Neighbouring rollers in our crossed roller bearing would rub on each other. Please design the piece that goes between them: 36 per bearing, 180,000 a year.

The rollers are 4.5 mm in diameter and 4.3 long, 36 of them on a 60.6 mm circle. Each one's axis is square to the next one's. The shortest distance between two neighbouring axes is 5.26 mm. They run between two 90° grooves that together form a square channel 4.5 mm wide.

Pieces and rollers are fed in one by one through a 6.5 mm hole. The full row should keep some play, 0.8 mm at most over the whole circle. Even when all of it gathers at one gap, no piece may fall out or turn over. Expect pieces made in this number to vary by 0.05 mm or more. The bearing turns slowly, in grease.

This is a small disc with a cylindrical saddle on each face, the two crossed at 90° like the rollers they hold. PA6 slides well in grease, and at this number moulding is the obvious way. Parted in the plane of the web, each half of the mould forms one saddle without slides.

The web follows from the gap: 5.26 − 4.5 − 0.8 / 36 = 0.74 mm. The rim is 1.6 thick, so each saddle is 0.43 deep. Two make 0.86, more than the 0.8 of play, and the disc stays caught. At 3.7 mm across it clears the 4.5 channel.

36 webs add up their errors: 0.022 each would use all the play, and the mould scatters by more. So the disc comes in three grades, 0.1 apart, and the fitter mixes a row to suit. A grade changes web and rim together, which keeps the saddles' depth.

The model, in OpenSCAD:

```openscad
// Separator. A saddle on each side, crossed like the rollers that it parts. A grade adds to web and rim alike, so the saddles keep their depth.

$fn = 96;

INNER_D = 60;  // outside of the inner ring; the roller circle lies midway between it and the outer ring's bore
OUTER_BORE = 61.2;
ROLLERS = 36;
ROLLER_D = 4.5;  // chosen from grades 0.002 apart, which sets the preload
ROLLER_L = 4.3;
ROLLER_PCD = (INNER_D + OUTER_BORE) / 2;
ROLLER_PITCH = 360 / ROLLERS;
ROW_PLAY = 0.8;  // of the whole row, gathered at one place: less than two saddles are deep, so no separator comes free
SEPARATOR_D = 3.7;
SEPARATOR_T = 1.6;
SEPARATOR_TILT = atan(sin(ROLLER_PITCH / 2));
SEPARATOR_WEB = ROLLER_PCD * sin(SEPARATOR_TILT) - ROLLER_D - ROW_PLAY / ROLLERS;
grade = 0;

reach = (SEPARATOR_WEB + grade + ROLLER_D) / 2;

module roller() {
    cylinder(d = ROLLER_D, h = ROLLER_L, center = true);
}

module separator() {
    difference() {
        cylinder(d = SEPARATOR_D, h = SEPARATOR_T + grade, center = true);
        translate([0, 0, reach]) rotate([90, 0, 0]) roller();
        translate([0, 0, -reach]) rotate([0, 90, 0]) roller();
    }
}

separator();
```
